When a racing quadcopter slides in on its nose, the main floor plate gets chewed. A replaceable piece under the nose should take that wear instead.

1. It lies flat against the underside of the floor plate. Datum: craft centre, nose toward -x, in mm.
2. The floor plate's front reaches x = -89.2, and its sides reach y = ±20.6 near x = -73.
3. Two M3 screws at (-73, ±15.5) already come up there from below. Their heads are 1.65 high and will bear on this piece.
4. On its feet, the craft has 7.5 between the floor plate's underside and the ground. A landing squashes the feet by up to 3.2; the screw heads must still not touch.
5. Changing it must not disturb anything above the floor plate.
6. Conditions are grit, wet grass and repeated scraping. Yearly need: 3,000.

Ground clearance sets the thickness: 7.5 - 3.2 - 1.65 leaves 2.65 mm. I take 2 mm carbon plate, which keeps 0.65 mm in hand and is stiff enough to lie flat on two screws.

To be hit before the floor plate, the lip must stick out past it. Its outline follows the nose but stands about 1.5 mm proud at the front and about 2.4 mm at the sides. Toward the tail it is cut away, since the nose takes the wear and more plate would only add mass.

The two 3.2 mm holes use the screws that are already there, so a worn lip comes off with two screws and adds no fastener of its own.

It is routed from one side of the sheet in one set-up, with a 0.3 mm chamfer round the upper edge.

The part in CadQuery (millimetres):

```python
"""Nose lip."""

import cadquery as cq

THIN_T = 2  # the lip's thickness
EDGE = 0.3  # chamfer round the lip's upper face
NOSE_POST = (-73, 15.5)
M3_HOLE = 3.2
NOSE_LIP_HALF = [
    (-89.5, 0, 12), (-87.5, 6.5, 1.5), (-91, 10, 2), (-88, 17.5, 8), (-71, 23.5, 3), (-65, 16.5, 1.5), (-68, 12, 3), (-72, 2, 3), (-72, 0, 0)]


def flipped(corners, x=1, y=1):
    return [(x * u, y * v, r) for u, v, r in corners]


def whole(half):
    """Both sides of an outline; a point on the centre line with no radius only marks where a straight edge crosses it."""
    return [c for c in half if c[1] or c[2]] + [c for c in flipped(half, y=-1)[::-1] if c[1]]


def pair(x, y):
    return [(x, -y), (x, y)]


def profile(corners, thickness):
    """A plate whose outline has rounded corners."""
    plate = cq.Workplane("XY").polyline([c[:2] for c in corners]).close().extrude(thickness)
    for x, y, r in corners:
        plate = plate.edges(cq.selectors.NearestToPointSelector((x, y, thickness / 2))).fillet(r)
    return plate


half = NOSE_LIP_HALF
post = NOSE_POST

plate = profile(whole(half), THIN_T).faces(">Z").edges().chamfer(EDGE)

result = (
    plate.faces(">Z")
    .workplane(origin=(0, 0, 0))
    .pushPoints(pair(*post))
    .hole(M3_HOLE)
)
```
